- Closes the opening through which fitters reach two drive belts in a robot's forearm.
- Opening: 31 × 170, corners R6, in a flat machined pad 56 wide. Datum: its centre, x across and y along.
- M4 threads, 7.5 deep, at (±22, ±93), (22, ±31), (−22, −66) and (−22, 43). A stop at the elbow swings across the pad, 10 above it. Where it stands while the arm is assembled, the uneven pair leaves a key room beside it.
- A rubber gasket lies between, 1 mm thick and 0.8 when clamped.
- A bracket stands on the same pad from y = 103.
- Must keep out dust and water jets, IP65; carries no load.
- Removed for service with a hand tool.
- 1,500 a year.

A flat plate does this job, so I laser cut it from DC01 sheet with its eight holes of 4.5; no tool is needed. The edges are deburred in a trough and the plate is painted.

It measures 56 × 200 with R6 corners. That covers the pad's width, gives 12.5 mm of land along the sides and 15 at the ends, and stops 3 mm before the bracket.

The seal depends on stiffness between screws. Along one edge they are 62 apart, but the swinging stop leaves a span of 109 on the other. So I use 3 mm sheet; it is eight times as stiff as 1.5 mm, to keep the gasket pressed in the middle of that span. The leak test must look there first.

M4 × 10 screws pass 3 mm of steel and 0.8 of rubber and hold in 6.2 mm of thread, short of its end. Their cap heads are 4 high and end 7.8 above the pad, so the stop passes 2.2 over them.

CAD program (CadQuery, mm):

```python
"""Belt cover."""

import cadquery as cq


def corners_of(x, y):
    return [(x, y), (-x, y), (-x, -y), (x, -y)]


CLEARANCE = {3: 3.4, 4: 4.5, 5: 5.5, 6: 6.6, 8: 9, 10: 11, 12: 13.5}
BELT_COVER_SIZE, BELT_COVER_SHEET = (56, 200, 6), 3
BELT_COVER_SPOTS = [*corners_of(22, 93), (22, -31), (22, 31), (-22, -66), (-22, 43)]  # the last two leave a key room beside the elbow's stop

wide, high, radius = BELT_COVER_SIZE

result = (
    cq.Workplane("XY")
    .box(wide, high, BELT_COVER_SHEET, centered=(True, True, False))
    .edges("|Z")
    .fillet(radius)
    .faces(">Z")
    .workplane(origin=(0, 0, 0))
    .pushPoints(BELT_COVER_SPOTS)
    .hole(CLEARANCE[4])
)
```
